Inside a stirrer's hot plate this element turns 230 V into 600 W, running at up to 500 °C between two mica discs 120 mm across. From the disc's centre, 4 mm earthed studs pass at the centre and at radius 52 (45°, 135°, 225°, 315°) through 5 mm holes, and three 9 mm washers at radius 52 (30°, 150°, 270°) through 10 mm holes. Two sensors take a slot 9 wide and 19 long at x 44. Two terminals, each with a foot 4.8 x 5.25 mm, are welded on at x -44, y ±7.5. Keep 3 mm from every hole and from the rim. Magnets work through it, so it must be thin. The yearly need is 10,000.

600 W at 230 V means 88 Ω. FeCrAl withstands 500 °C, has a high resistivity and costs less than nickel-chrome. It is magnetic, but at 0.05 mm thick it diverts little of the field.

A track 1.3 mm wide has a section of 0.065 mm², so it needs 88 × 0.065 / 1.4 = about 4 m. Two meanders in series, with 54 runs each at 1.9 mm pitch, fit this in. They join at the side away from the terminals. The full 230 V therefore stands between the halves only near the terminals, and a 3 mm lane separates them up to where they join.

The track keeps one width and turns in round arcs, so no spot runs hotter for being narrow. The weld pads are 11 mm discs, wide enough to stay cooler under the feet. Such a pattern can't be handled loose, so it is cut after bonding to its mica.

The model, in build123d:

```python
"""Heater foil. Two meanders in series between the weld pads, cut after the foil is bonded to the upper mica."""

from math import cos, radians, sin, sqrt
from build123d import *

def polar(r, angle):
    return r * cos(radians(angle)), r * sin(radians(angle))


STACK_D = 120
FOIL_T = 0.05
WASHER_D = 9
STUD_R = 52
STUD_HOLE = 5
STUDS = [polar(STUD_R, angle) for angle in (30, 150, 270)]  # these carry the plate
CLAMPS = [(0, 0)] + [polar(STUD_R, angle) for angle in range(45, 360, 90)]  # these press skin, spreader and heater together
FEED_R = 44
FEED_PITCH = 10
FEED_SLOT = 9
LEADS, SENSORS = ([(x, side * FEED_PITCH / 2) for side in (1, -1)] for x in (-FEED_R, FEED_R))
BLADE_FOOT = 5
WELD_PAD, WELD_PADS = 11, [(-FEED_R, side * (FEED_PITCH + BLADE_FOOT) / 2) for side in (1, -1)]
STACK_HOLES, SENSOR_SLOT = [(STUD_HOLE, CLAMPS), (WASHER_D + 1, STUDS)], (FEED_SLOT, SENSORS)
TRACK, TRACK_GAP, TRACK_FROM, TRACK_RUNS, CREEPAGE = 1.3, 0.6, -48, 54, 3  # 88 ohms, 600 W at 230 V


def meander(side):
    """The middle line of one half of the track. Each turn keeps clear of the rim, the holes, the weld pad and the other half."""
    pitch, half = TRACK + TRACK_GAP, TRACK + TRACK_GAP / 2
    rounds = [(x, side * y, d / 2 + CREEPAGE + half) for d, places in (*STACK_HOLES, SENSOR_SLOT) for x, y in places]
    rounds += [(x, side * y, WELD_PAD / 2 + TRACK_GAP + half) for x, y in WELD_PADS]
    with BuildLine() as line:
        start = TRACK_FROM, side * WELD_PADS[0][1]
        for k in range(TRACK_RUNS - 1):
            x = TRACK_FROM + (k + 0.5) * pitch
            chords = [(y, sqrt(r * r - (x - at_x) ** 2)) for at_x, y, r in rounds if abs(x - at_x) < r and y >= 0]
            inner = max([CREEPAGE / 2 + half] + [y + reach for y, reach in chords if y < FEED_PITCH])
            outer = min([sqrt((STACK_D / 2 - CREEPAGE - half) ** 2 - x * x)] + [y - reach for y, reach in chords if y > FEED_PITCH])
            y, way = (side * inner, -side) if k % 2 else (side * outer, side)
            Line(start, (x - pitch / 2, y))
            ThreePointArc((x - pitch / 2, y), (x, y + way * pitch / 2), start := (x + pitch / 2, y))
        Line(start, (start[0], 0))
    return line.line


with BuildPart() as foil:
    with BuildSketch():
        with BuildLine():
            add([meander(1), meander(-1)])
            offset(amount=TRACK / 2)
        make_face()
        with Locations(*WELD_PADS):
            Circle(WELD_PAD / 2)
    extrude(amount=FOIL_T)

result = foil.part
```
